The tank holds 16 litres of mildly corrosive disinfectant in a mobile robot and slides in from the rear between uprights 300 mm apart; 150 are made a year. From the centre of its floor, with y to the rear, a stop lies at y = −151, the cabinet's rear skin at y = 156, and the skin's corners run at 45° through x + y = 274. A welded rim with a 224 × 158 mm opening sits on top, centred at y = −34, and a fog tray with its valve hangs through it to 150 mm below the tank's top, clear of the liquid. A drain fitting with a 24 mm spigot goes in the floor at (84, 112). A 50 mm filler neck, 52 mm long, must have its lower lip outside the rear skin and above the full level, and staff must be able to see the level from behind.

A closed vessel with a shoulder and one large mouth suits rotational moulding in HDPE: there is no core to pull out, and the tool is affordable at this volume. The natural material lets the level show through a 4 mm wall. Mouth, filler hole and drain hole are cut afterwards.

The body is 286 × 290 × 374 mm. Its 45 mm corner radius clears the skin at the rear, where a square corner would reach x + y = 288 and hit it. Sixteen litres reach about 220 mm above the tank's underside, just under the tray's valve.

From 170 mm up, the rear wall steps in by 70 mm at 45°. The filler sits square on that slope, so its lip leans out past the skin. Two waists, 6 mm deep at heights 95 and 305, stiffen the flat walls. Top and bottom edges are rounded to 10 mm.

The part in build123d (millimetres):

```python
"""Tank."""

import math
from build123d import *

COLUMN_Y = 20
TANK, TANK_Y, TANK_R, TANK_EDGE, TANK_WALL = (286, 290, 374), 54, 45, 10, 4  # 16 litres stand 220 deep
TANK_WAISTS, TANK_WAIST = (95, 305), (6, 10, 24)  # heights; depth, half flat, half width
SHOULDER_Z, SHOULDER = 170, 70  # the rear wall steps in at 45 degrees and carries the filler
LID = (262, 196)
LID_R = 33
RIM_W = 19
FILLER_D = 50
DRAIN_AT = (84, 166)
DRAIN_SPIGOT = 24
MITRE = math.tan(math.radians(22.5))
FILLER_SEAT = Pos(0, TANK[1] / 2 - SHOULDER / 2, SHOULDER_Z + SHOULDER / 2) * Rot(-45, 0, 0)


def tank_body(inset):
    """The tank's outer form, or with inset its room; two waists stiffen the walls, and the rear wall steps in for the filler."""
    deep, flat, wide = TANK_WAIST
    shift, knee = inset * math.tan(math.atan2(deep, wide - flat) / 2), SHOULDER_Z - inset * MITRE
    waists = [(z + dz, d) for z in TANK_WAISTS for dz, d in ((-wide - shift, 0), (-flat - shift, deep), (flat + shift, deep), (wide + shift, 0))]
    with BuildPart() as body:
        for z, d in sorted([(inset, 0), *waists, (knee, 0), (knee + SHOULDER, 0), (TANK[2] - inset, 0)]):
            step = SHOULDER * (z > knee)
            with BuildSketch(Plane.XY.offset(z)), Locations((0, -step / 2)):
                RectangleRounded(TANK[0] - 2 * (inset + d), TANK[1] - step - 2 * (inset + d), TANK_R - inset - d)
        loft(ruled=True)
        fillet(body.edges().group_by(Axis.Z)[0] + body.edges().group_by(Axis.Z)[-1], TANK_EDGE - inset)
    return body.part


MOUTH = (LID[0] - 2 * RIM_W, LID[1] - 2 * RIM_W, LID_R - RIM_W)

with BuildPart() as tank:
    add(tank_body(0))
    add(tank_body(TANK_WALL), mode=Mode.SUBTRACT)
    with BuildSketch(Plane.XY.offset(TANK[2])):
        with Locations((0, COLUMN_Y - TANK_Y)):
            RectangleRounded(*MOUTH)
    extrude(amount=-TANK_WALL - 3, mode=Mode.SUBTRACT)
    with Locations(FILLER_SEAT):
        Hole(FILLER_D / 2 - 2, TANK_WALL + 1)
    with Locations((DRAIN_AT[0], DRAIN_AT[1] - TANK_Y)):
        Hole(DRAIN_SPIGOT / 2, TANK_WALL + 1)

result = tank.part
```
